Design the fixed rubbing plate of a motor's holding brake. Its rear face, z = 0, takes a friction ring from 42 to 52.5 mm across, pressed on with 174 N.

Three posts, 5 mm across, support that face at R29.3, at 105, 225 and 345 degrees. M3 screws pass through plate and posts into the magnet behind. The friction disc has a 38 mm boss that turns through the plate's middle. Two 1 mm wires run past at R30.5, at 180 degrees. Round the plate is a bore of 68.4 mm.

In front, three motor leads run between R28 and R34, from 180 to 260 degrees. They come as near as z = -4.1, and nothing may chafe them. The quantity is 10,000 a year.

A flat ring with a few openings is punched from strip. DC01 is enough, as the plate only rubs and bears the springs' force. Both faces are ground, since the rear one sets how evenly the lining bears.

It is 3 mm thick, which keeps it about 1 mm from the leads. A screw head standing proud at 225 degrees would reach them, so the three holes are countersunk from the front, 6.8 mm across. The cone is 1.7 mm deep and leaves 1.3 mm of full hole behind it.

The outside is 67.4 mm. The countersinks reach R32.7, so 1 mm of steel is left outside them, and the plate still has 0.5 mm of room in its bore. The 41 mm middle clears the turning boss by 1.5 mm and stays inside the lining's inner edge, so the whole ring bears. A 5 mm notch at the rim passes the wires.

The model, in CadQuery:

```python
"""Brake plate. Here z = 0 is the front face, with the countersinks; the rubbing face, the brief's z = 0, lies at z = 3."""

import math
import cadquery as cq

M3_CLEAR = 3.4
LEAD_NOTCH = 5
NOTCH_R = 28
BRAKE_HOLE_R = 29.3
POST_ANGLE = 105
PLATE_T = 3
PLATE_D = 67.4
PLATE_BORE = 41
COUNTERSINK = 6.8


def polar(radius, angle):
    return radius * math.cos(math.radians(angle)), radius * math.sin(math.radians(angle))


def spaced(radius, count, start=0):
    return [polar(radius, start + 360 * k / count) for k in range(count)]


POST_SPOTS = spaced(BRAKE_HOLE_R, 3, POST_ANGLE)


def notch(width, start, angle):
    """A round-ended notch from the radius start out through the rim."""
    return (
        cq.Workplane("XY")
        .pushPoints([polar(start + 8, angle)])
        .slot2D(16, width, angle)
        .extrude(PLATE_T)
    )


plate = (
    cq.Workplane("XY")
    .circle(PLATE_D / 2)
    .circle(PLATE_BORE / 2)
    .extrude(PLATE_T)
    .cut(notch(LEAD_NOTCH, NOTCH_R, 180))
)

# the front face looks down, so its local y runs along -y
front = cq.Plane(origin=(0, 0, 0), xDir=(1, 0, 0), normal=(0, 0, -1))
plate = (
    plate.copyWorkplane(cq.Workplane(front))
    .pushPoints([(x, -y) for x, y in POST_SPOTS])
    .cskHole(M3_CLEAR, COUNTERSINK, 90)
)

result = plate
```
